A hydraulic cylinder balances the weight of a robot arm. Its rear end hangs on a fixed pin, and this part joins the two.

Measure from the pin's axis. The pin is 60 mm and carries a pressed-in bronze bush, 70 mm outside and 90 mm long. The cylinder's steel end plate, 134 mm across, has its face at 105 mm and carries the part. A steel guard strap, 30 mm wide and 6 mm thick, ends on top of it, 81 mm from the pin and 40 mm above the cylinder's axis.

The pull is 79 kN in service and 100 kN when the safety valve opens. The cylinder rocks by up to 24° as the arm moves. It works in blown rain. We build 40 a year.

This part is welded at one end and holds a pressed bush at the other, so S355 suits it. At 40 a year I mill it from a block; a forging die wouldn't pay.

The eye is 90 mm wide, so the whole bush is supported. It has a 72 mm outer radius, which leaves 37 mm of metal round the 70 mm bore. At 100 kN the two sides carry 100,000 / (2 × 37 × 90) = 15 MPa. That is low, which is welcome for a load that never goes away and a bore that must stay round near a weld.

An 80 × 90 mm neck runs to the end plate and leaves room for a weld all round inside its 134 mm. The 16 mm fillets between eye and neck end 68 mm from the pin, so the guard strap lands on a flat. Both mouths of the bore have a lead-in for pressing the bush.

The model, in OpenSCAD:

```openscad
// Cylinder eye.

$fn = 192;

eps = 0.01;
LEAD = 0.8;
TAIL_PIN_D = 60;
EYE_R = 72;
EYE_W = 90;
EYE_NECK = 105;

// The room of a bore with its lead-in, mouth at z = 0.
module seat(d, depth, above = 10) {
    rotate_extrude()
        polygon([
            [0, -depth],
            [d / 2, -depth],
            [d / 2, -LEAD],
            [d / 2 + LEAD, 0],
            [d / 2 + LEAD, above],
            [0, above]
        ]);
}

// The round eye and its neck, with the inner corners between them filleted.
module eye_outline(radius, neck, half) {
    fillet = 16;
    offset(r = -fillet)
        offset(delta = fillet)
            union() {
                circle(radius);
                translate([0, -half])
                    square([neck, 2 * half]);
            }
}

difference() {
    linear_extrude(height = EYE_W, center = true)
        eye_outline(EYE_R, EYE_NECK, 40);

    for (side = [0, 1])
        mirror([0, 0, side])
            translate([0, 0, EYE_W / 2])
                seat(TAIL_PIN_D + 10, EYE_W / 2 + eps);
}
```
